A cleaning drone's frame has two fore-and-aft beams, and this is the right one, seen from ahead; 200 are needed a year. Measured from its centreline, with y running aft, cross members butt on its inner face at y = -232, -28, 92 and 212, each held by two M4 screws at heights of ±14 mm, and landing-leg fittings lie on its outer face, 25 mm from the inner one, at y = -232 and 212. Plates 45 mm apart grip it above and below with M5 bolts at y = -350, -275, 270 and 313 and 6 mm spring pins at y = -333, -292, 283 and 300, all 5.5 mm outboard. Two M3 screws close a spare pair of tapped holes in the outer face, at y = 122 and heights of ±14 mm; signal leads must pass along it, entering and leaving through 16 mm grommet holes inboard at y = -312 and 291, while it bends with up to 190 N m in the wet.

The leads need a hollow beam, and the neighbours fix it at 25 x 45 mm outside. Stock box in 6063-T6 with a 2 mm wall does both jobs, so the rail is only sawn to 687 mm, drilled in a jig and tapped for the two M3 screws, then anodised against the wet.

Tight bolts would crush a thin box. Each bolt therefore gets a spacer inside. The near wall has a hole that lets the spacer in, 7.2 mm for M4 and 8.2 mm for M5, and the far wall has only the screw's clearance hole, so the spacer stands on it.

The pins go through 6 mm holes in both walls and carry the moment in shear. The rail is weakest at an M5 bolt, whose holes in the top and bottom walls leave a section modulus of about 2,380 mm³. 190 N m there would give 80 MPa, well under the alloy's yield of about 170 MPa. The ends run 12 mm past the outermost bolts.

The model, in build123d:

```python
"""Right rail."""

from build123d import *

UP = (0, 0, 1)
RIGHT, LEFT = (1, 0, 0), (-1, 0, 0)
SIDES = (1, -1)
CLEAR = {3: 3.4, 4: 4.5, 5: 5.5, 6: 6.6, 8: 9}
BOX, BOX_WALL, BOX_R = 45, 2, 2  # the stock box's height, wall and outer corner radius
RAIL_W, RAIL_X = 25, 157.5
RAIL_FROM, RAIL_TO = -362, 325
RAIL_BOLT_X = 163  # off centre, so that the leads pass inside the rail
RAIL_BOLT_Y = {"Front": (-350, -275), "Rear": (270, 313)}
RAIL_PIN_Y = {"Front": (-333, -292), "Rear": (283, 300)}
FRAME_PIN_D = 6
RAIL_PORT_Y = (-312, 291)  # the signal leads pass from bay to bay in the right rail
SPARE_Y = 122  # screws close a spare pair of holes in the right rail
GROMMET_HOLE = 16
CRUSH_D = {4: 7, 5: 8}
CRUSH_PLAY = 0.2
RIVET_NUT_D = 6
BEAM_T = 8
BEAM_SCREW_Z = (14, -14)
PACK_Y = (32, 152)
CAGE_L = PACK_Y[1] - PACK_Y[0] - BEAM_T
PLUG_EAR_Y = 25
PLUG_EAR_Z = 10
GEAR_Y = -10
LEG_TOP_Y = 222
BEAM_Y = (GEAR_Y - LEG_TOP_Y, PACK_Y[0] - (CAGE_L + BEAM_T) / 2, sum(PACK_Y) / 2, GEAR_Y + LEG_TOP_Y)
BAYS = ("Front", "Rear")


def seat(point, out):
    """The place of a screw whose head bears at point and looks along out."""
    return Plane(origin=point, z_dir=out).location


PLUG_EARS = [(sy * PLUG_EAR_Y, sz * PLUG_EAR_Z) for sy in SIDES for sz in SIDES]


def drill(points, out, d, depth):
    """Holes from points on a face that looks along out."""
    with Locations(*[seat(p, out) for p in points]):
        Cylinder(d / 2, depth, align=(Align.CENTER, Align.CENTER, Align.MAX), mode=Mode.SUBTRACT)


def box_section(w, h):
    with BuildSketch() as section:
        RectangleRounded(w, h, BOX_R)
        Rectangle(w - 2 * BOX_WALL, h - 2 * BOX_WALL, mode=Mode.SUBTRACT)
    return section.sketch


def bolted_through(points, out, d, across):
    """A box's holes for bolts whose spacers go in through the near wall and stand on the far one."""
    far = [Vector(p) - Vector(out) * across for p in points]
    return [(points, out, CRUSH_D[d] + CRUSH_PLAY, BOX_WALL), (far, -Vector(out), CLEAR[d], BOX_WALL)]


def rail_holes(side):
    """The holes of the rail on that side, from its axis: points, face, diameter, depth."""
    outer, x = (side, 0, 0), side * (RAIL_BOLT_X - RAIL_X)
    ports = [([(-RAIL_W / 2, y, 0) for y in RAIL_PORT_Y], LEFT, GROMMET_HOLE, BOX_WALL), ([(RAIL_W / 2, SPARE_Y, z) for z in BEAM_SCREW_Z], RIGHT, 3, BOX_WALL)]
    sockets = [([(-RAIL_W / 2, pack + y, z) for pack in PACK_Y for y, z in PLUG_EARS], LEFT, RIVET_NUT_D, BOX_WALL)]
    return [
        *bolted_through([(side * RAIL_W / 2, y, z) for y in BEAM_Y for z in BEAM_SCREW_Z], outer, 4, RAIL_W),
        *bolted_through([(x, y, BOX / 2) for bay in BAYS for y in RAIL_BOLT_Y[bay]], UP, 5, BOX),
        ([(x, y, BOX / 2) for bay in BAYS for y in RAIL_PIN_Y[bay]], UP, FRAME_PIN_D, BOX),
        *(ports if side > 0 else sockets),
    ]


side = 1

with BuildPart() as part:
    extrude(Plane.XZ.offset(-RAIL_TO) * box_section(RAIL_W, BOX), amount=RAIL_TO - RAIL_FROM)
    for holes in rail_holes(side):
        drill(*holes)

result = part.part
```
